A 245 kg carrier runs beside a solar field on steel rails 30 mm wide and 60 mm high, and this part holds a rail by its side face over a sleeper of steel tube that measures 60 mm along the rail and 30 mm in height, with 2 mm walls and corners of 4 mm radius. Measured up from the sleeper, the rail's underside lies at 20 mm and two M8 screws at 50 mm, 60 mm apart along the rail; on site each rail must be settable from 3 mm lower to 10 mm higher, and the wheels overhang it by 3 mm on each side. In a storm a wheel presses down with up to 2,000 N on the rail's centre line and the carrier pulls with 1.9 kN along the rail, and the part stands outdoors for its whole life; 4,800 are needed a year, a quarter of them for station plates with the same screws.

The part is a flat upright plate, so I laser-cut it from 8 mm S235, weld it to the sleeper and galvanise the two together.

The wheel's load acts 15 + 4 = 19 mm from the plate's middle. That is 38 N m, or 74 MPa across the 48 mm foot. A 3 mm plate would see about 460 MPa, over the steel's 235. Along the rail, 1.9 kN at 60 mm height, where the screws sit at the highest setting, gives 114 N m and 37 MPa.

The foot is 48 mm long, which leaves 6 mm of sleeper at each end. Only 2 mm of that is flat before the tube's corner begins, so the weld's main runs lie along the plate's two faces. Above it the plate widens to 86 mm to take the screws. Two upright slots, 9 mm wide with centres from 47 to 60 mm, give the rail its setting, and the clamped screws hold it.

The top stops at 72 mm. The lowest rail's top is at 77 mm, so the overhanging wheels pass 5 mm clear.

The part in build123d (millimetres):

```python
"""Rail chair. Stands on the sleeper, beside a rail or a station plate. Its slots level the rails, and so set the carrier's height and tilt.

X runs along the rail, Y up from the sleeper's top, and Z through the plate from its middle. RAIL_Z and CHAIR_BOLT_Z are heights over the sleeper's underside.
"""

from build123d import *

Y = Vector(0, 1, 0)
Z = Vector(0, 0, 1)
SIDES = (-1, 1)
RAIL = (30, 60, 3)
SLEEPER = (30, 60, 2)
STEEL_PLATE = 8
CLEAR = {3: 3.4, 4: 4.5, 5: 5.5, 6: 6.6, 8: 9, 10: 11, 12: 13.5}
SLEEPER_T = SLEEPER[0]
RAIL_LIFT = 20
RAIL_SET = (-3, 10)
RAIL_Z = SLEEPER_T + RAIL_LIFT + RAIL[1]
CHAIR_W, CHAIR_FOOT, CHAIR_H, CHAIR_BOLTS, CHAIR_BOLT_Z = 86, 48, 72, 60, RAIL_Z - RAIL[1] / 2


def outline(plane, points, radius=0):
    with BuildSketch(plane) as sketch:
        Polygon(*points, align=None)
        if radius:
            fillet(sketch.vertices(), radius)
    return sketch.sketch


def mirrored(half):
    """An outline that is symmetric about its second axis, from its right half."""
    return [*half, *((-a, b) for a, b in reversed(half))]


def pull(sketch, axis, start, end, mode=Mode.ADD):
    extrude(Pos(axis * start) * sketch, end - start, dir=axis, mode=mode)


def slots(d, depth, points, run, axis=Z, centred=False):
    """Each reaches from its point along run, or as far each way."""
    run = Vector(run)
    for at in points:
        with BuildSketch(Plane(Vector(at) + run * (0 if centred else 0.5), x_dir=run, z_dir=axis)) as slot:
            SlotCenterToCenter(run.length * (2 if centred else 1), d)
        pull(slot.sketch, axis, 0, depth, Mode.SUBTRACT)


bolt_y = CHAIR_BOLT_Z - SLEEPER_T
with BuildPart() as chair:
    pull(outline(Plane.XY, mirrored([(CHAIR_FOOT / 2, 0), (CHAIR_W / 2, bolt_y - 15), (CHAIR_W / 2, CHAIR_H)]), 2), Z, -STEEL_PLATE / 2, STEEL_PLATE / 2)
    slots(CLEAR[8], STEEL_PLATE, [(s * CHAIR_BOLTS / 2, bolt_y + RAIL_SET[0], -STEEL_PLATE / 2) for s in SIDES], Y * (RAIL_SET[1] - RAIL_SET[0]))

result = chair.part
```
